The upright shaft of an electric outboard slides and swivels in a carrier. I need a stop on the shaft that rests on the carrier and sets how deep the motor hangs. It is reset by hand, without tools.

The shaft is painted aluminium tube, 28.6 mm in diameter. The carrier's top is a flat ring 46 mm across. Taking that top as zero, a latch button 16 mm in diameter stands 33 mm from the shaft's axis and reaches 32 mm up. The shaft must turn right round without the stop touching it. A cable plug on the shaft begins at 80 mm.

Shaft and motor weigh 6 kg; allow 3 g. Sun and water. Two a boat, 24 a year.

A slit clamp collar with a hand screw resets anywhere along the shaft and doesn't mark it. It has to hold 6 kg x 9.81 x 3 = 177 N. A star knob on M6, turned with 1 N m, pulls about 0.8 kN. Even if that only pressed two halves together, friction of 0.2 would hold 2 x 0.8 x 0.2 = 0.32 kN.

The button settles the shape. The body is 46 mm across and passes it by 2 mm. The ears for the screw reach farther out, so they sit at the top of a 58 mm tall collar and pass about 5 mm above the button; a 32 mm knob passes 2 mm above it.

The bore is 0.1 mm over the shaft and the slit 2 mm wide. Nylon threads would wear under frequent turning, so one ear has an 8 mm seat for a brass insert. An M6 insert that is melted in takes a hole of about that size, and a 7 mm seat would be about 1 mm too narrow. The 8 mm seat still leaves 4 mm of nylon round it.

It is sintered PA12; a mould for 24 a year wouldn't repay.

The model, in OpenSCAD:

```openscad
// Depth collar.

$fn = 96;

M6_CLEAR = 6.6;
CARRIER_D = 46;
COLLAR_H = 58;
COLLAR_EAR = 10;
COLLAR_SCREW_Y = 31;
COLLAR_SCREW_Z = 50;
INSERT_D = 8;  // for an M6 insert, melted in
INSERT_L = 8;
SHAFT_D = 1.125 * 25.4;
eps = 0.01;

// Round boss or hole along z.
module post(d, z0, z1) {
    translate([0, 0, z0]) cylinder(d = d, h = z1 - z0);
}

// The same along x, at (y, z).
module post_x(d, x0, x1, y, z) {
    translate([x0, y, z]) rotate([0, 90, 0]) cylinder(d = d, h = x1 - x0);
}

module block(x0, x1, y0, y1, z0, z1) {
    translate([x0, y0, z0]) cube([x1 - x0, y1 - y0, z1 - z0]);
}

// A closed outline through points, its corners rounded.
module outline(points, radius) {
    offset(r = radius) offset(delta = -radius) polygon(points);
}

// Extrudes a YZ profile to both sides of its plane.
module across(width) {
    rotate([90, 0, 90]) linear_extrude(height = width, center = true) children();
}

ear = [
    [10, COLLAR_SCREW_Z - 16],
    [COLLAR_SCREW_Y + 8, COLLAR_SCREW_Z - 10],
    [COLLAR_SCREW_Y + 8, COLLAR_H],
    [10, COLLAR_H]
];  // swings over the latch button

module collar() {
    difference() {
        union() {
            post(CARRIER_D, 0, COLLAR_H);
            across(2 * COLLAR_EAR) outline(ear, 3);
        }
        post(SHAFT_D + 0.1, -eps, COLLAR_H + eps);
        block(-1, 1, 0, CARRIER_D, -eps, COLLAR_H + eps);
        post_x(M6_CLEAR, -COLLAR_EAR - eps, COLLAR_EAR + eps, COLLAR_SCREW_Y, COLLAR_SCREW_Z);
        post_x(INSERT_D, COLLAR_EAR - INSERT_L, COLLAR_EAR + eps, COLLAR_SCREW_Y, COLLAR_SCREW_Z);
    }
}

collar();
```
